A switch's handle hub must also work an interlock bar, which hooks the cover and the busway at ON. This part turns with the hub and moves the bar. Seen from outside, x points to the busway and y up, from the hub's axis.

- The bar pivots at x = 63, y = -38 mm. Its straight upper edge runs 8 mm above the pivot, and a spring presses it up against this part with about 23 N below the axis.
- At OFF the bar must lie level. At ON, after 120 degrees clockwise, it must be tilted 3.7 degrees, so that its hook, 150 mm from the pivot, drops 9.7 mm. It may never tilt beyond 8 degrees.
- Both end positions should resist drifting.
- Two 8.7 mm steel standoffs drive it, 16 mm from the axis at 60 and 240 degrees (OFF).
- It fills a 3 mm space between the hub and a lever, and must close two open 6.2 mm holes in the hub, also at 16 mm.
- Greased, indoors; 2,000 a year.

A round disc with two flats does all of this without a bend or a second part. Where the bar's straight edge lies on a flat, turning the hub has to push the bar down over a corner, so the spring itself holds both end positions.

The OFF flat is 30 mm from the axis, which is where the edge of a level bar runs. With the bar tilted 3.7 degrees its edge is 34 mm away, and that sets the ON flat. The two flats face 123.7 degrees apart: 120 for the hub's throw and 3.7 for the tilt.

Between them the bar rides on the 38 mm radius. There it tilts about 7.6 degrees, just inside the limit of 8.

The disc is solid apart from two 8.9 mm holes for the standoffs, so it shuts the hub's open holes from behind. It is laser cut from 3 mm S355, to fill its space. Tumbling smooths the edge on which the bar slides, and zinc plating follows.

The part in build123d (millimetres):

```python
"""End crank."""

from math import atan2, cos, degrees, hypot, radians, sin
from build123d import *

PLATE = 3


def polar(r, angle, about=(0, 0)):
    return about[0] + r * cos(radians(angle)), about[1] + r * sin(radians(angle))


def turned(points, angle):
    return [polar(hypot(x, y), degrees(atan2(y, x)) + angle) for x, y in points]


HUB_PCR = 16
HUB_HOLES = [polar(HUB_PCR, 45 + 90 * k) for k in range(4)]
HUB_SCREWS = HUB_HOLES[::2]
STANDOFF_D = 8.7
END_TURN = 15
THROW = 120
DISC_R = 38
OFF_FLAT = 30
ON_FLAT = 34


def rect(x0, y0, x1, y1, r=0):
    return [(x0, y0, r), (x1, y0, r), (x1, y1, r), (x0, y1, r)]


def pad(place, amount, outline, holes=(), taper=0, mode=Mode.ADD):
    """Extrudes an outline of (x, y) or (x, y, corner radius), with holes (x, y, d)."""
    with BuildSketch() as sketch:
        Polygon(*[p[:2] for p in outline], align=None)
        for x, y, r in (p for p in outline if any(p[2:])):
            fillet(sketch.vertices().sort_by_distance((x, y, 0))[0], r)
        for x, y, d in holes:
            with Locations((x, y)):
                Circle(d / 2, mode=Mode.SUBTRACT)
    extrude(place * sketch.face(), amount, dir=Plane(place).z_dir, taper=taper, mode=mode)


def cut(place, amount, outline, taper=0):
    pad(place, amount, outline, taper=taper, mode=Mode.SUBTRACT)


def bore(points, d, z0, z1):
    with Locations(*[(x, y, (z0 + z1) / 2) for x, y in points]):
        Cylinder(d / 2, abs(z1 - z0), mode=Mode.SUBTRACT)


with BuildPart() as p:
    with BuildSketch():
        Circle(DISC_R)
    extrude(amount=PLATE)
    for turn, flat in ((270, OFF_FLAT), (273.7 + THROW, ON_FLAT)):  # the sprung interlock bar detents on these flats
        cut(Rot(Z=turn), PLATE, rect(flat, -DISC_R, DISC_R + 1, DISC_R))
    bore(turned(HUB_SCREWS, END_TURN), STANDOFF_D + 0.2, 0, PLATE)

result = p.part
```
